- Two of these clamp the cells of a 46 kg battery module and tie them to its case. 96,000 a year.
- Datum: x from the middle, y outward from the stack's end, z from the case's floor.
- Two rows of cells push on y = 0, each over 154 mm centred on x = ±86: 2.6 kN a row when new, an estimated 6 kN when swollen.
- Two steel straps, 19 high, hold against this. Inside they run at y = 18 and x = ±170.4, with 10 mm corners, at z = 18.5 and 79.5 upward. A press bears on the part between them while one is slipped on from below, the other from above.
- The case's walls offer seats at x = ±213.4 for M6 screws at y = 9, z = 19.5. Transport shock: 2.2 kN a screw.
- Live cell edges at z = 0.5 and 116.5 need 8 mm of air.
- A gripper lifts the 35 kg stack by pins 240 apart, at z = 72.

This part is a beam between the straps and a cross member between the walls. Its section is the same all along, so I extrude it in 6063-T6 and saw it to 426.7 mm.

Swollen rows bend it with 6 kN × (170 - 86) mm = 504 N m. The hollow section, 18 mm deep with 4 mm faces, has about 4,300 mm³, which gives 117 MPa, below the alloy's yield. Four chambers save weight where the metal would do little.

Below them runs a 5 mm bore, extruded along with the rest. It is the core size for M6, so the ends only need tapping, 20 mm deep.

The plate stands on a 4 mm leg at its outer face. Its inner face starts 13 mm above the cells' lower edge and stops 13 mm under the upper one, clear of the 8 mm.

Slots 16 mm wide are milled from below and above to let the straps in. They leave 40 mm of height between them to join the ends to the middle. Two 10 mm holes take the gripper.

CAD program (build123d, mm):

```python
"""End plate. Hollow extrusion that stands on the floor as a cross member from wall to wall, tapped M6 at both ends; the stack presses on its face y = 0.
Slots from below and from above let the straps in, and two holes take the lifting gripper."""

from build123d import *

THIN = 1.21
MEDIUM = 1.52
CASE_W = 440
LID_PLAY = 0.4  # a side, in bare metal
TRAY_W = CASE_W - 2 * (THIN + LID_PLAY)
SEAT_H = 3.5
END_PLATE_L, END_PLATE_T, END_PLATE_WALL = TRAY_W - 2 * (MEDIUM + SEAT_H), 18, 4
END_PLATE_W, END_PLATE_R, STRAP_SLOT = 340, 10, 16  # what the straps go round, and the slots that let them in
END_REBATE = 13.5  # keeps the plate's face 13 above the cans' lower edge, as its top is under their upper one
PORT_D, PORT_BLOCK, PORT_TAP_L = 5, 12, 20
END_PLATE_VOIDS, VOID_PITCH, LIFT_HOLE, LIFT_PITCH = 4, 19.5, 10, 240
END_PLATE_H, PORT_Z = END_REBATE + PORT_BLOCK + END_PLATE_VOIDS * VOID_PITCH, END_REBATE + PORT_BLOCK / 2
VOID_Z = [END_PLATE_H - END_PLATE_WALL / 2 - (k + 0.5) * VOID_PITCH for k in range(END_PLATE_VOIDS)]
LIFT_Z = VOID_Z[1]
STRAP_W = 3 / 4 * IN
STRAP_Z = (20, 81)


def front(y):
    """The plane at y that faces the viewer; its axes are x and z."""
    return Plane.XZ.offset(-y)


def span(size, middle=0):
    return middle - size / 2, middle + size / 2


def bosses(plane, points, d, height, mode=Mode.ADD, taper=0):
    """Round bosses that stand on a plane."""
    with BuildSketch(plane) as circles:
        with Locations(*points):
            Circle(d / 2)
    extrude(circles.sketch, height, taper=taper, mode=mode)


def holes(plane, points, d, depth):
    bosses(plane, points, d, depth, Mode.SUBTRACT)


def end_plate_section():
    """Four like chambers over a screw port, on a leg at the outer face."""
    leg = END_PLATE_T - END_PLATE_WALL
    with BuildSketch() as section:
        Polygon((leg, 0), (END_PLATE_T, 0), (END_PLATE_T, END_PLATE_H), (0, END_PLATE_H), (0, END_REBATE), (leg, END_REBATE), align=None)
        fillet(section.vertices().sort_by_distance((leg, END_REBATE))[1:], 0.5)
        fillet(section.vertices().sort_by_distance((leg, END_REBATE))[0], 2)
        with Locations(*[(END_PLATE_T / 2, z) for z in VOID_Z]):
            RectangleRounded(END_PLATE_T - 2 * END_PLATE_WALL, VOID_PITCH - END_PLATE_WALL, 2, mode=Mode.SUBTRACT)
        with Locations((END_PLATE_T / 2, PORT_Z)):
            Circle(PORT_D / 2, mode=Mode.SUBTRACT)
    return section.sketch


STRAP_FLOORS = (STRAP_Z[0] + STRAP_W + 1 - MEDIUM, STRAP_Z[1] - 1 - MEDIUM)  # of the slots, above the plate's underside

with BuildPart() as piece:
    extrude(Plane.YZ * end_plate_section(), END_PLATE_L / 2, both=True)
    for floor, mouth in zip(STRAP_FLOORS, (0, END_PLATE_H)):
        with BuildSketch(Plane.XY.offset(floor)):
            Rectangle(END_PLATE_W + 2 * STRAP_SLOT, END_PLATE_T, align=(Align.CENTER, Align.MIN))
            RectangleRounded(END_PLATE_W, 2 * END_PLATE_T, END_PLATE_R, mode=Mode.SUBTRACT)
        extrude(amount=mouth - floor, mode=Mode.SUBTRACT)
    for side in (-1, 1):
        holes(Plane.YZ.offset(side * END_PLATE_L / 2), [(END_PLATE_T / 2, PORT_Z)], 6, -side * PORT_TAP_L)
    holes(front(END_PLATE_T), [(x, LIFT_Z) for x in span(LIFT_PITCH)], LIFT_HOLE, END_PLATE_WALL)

result = piece.part
```
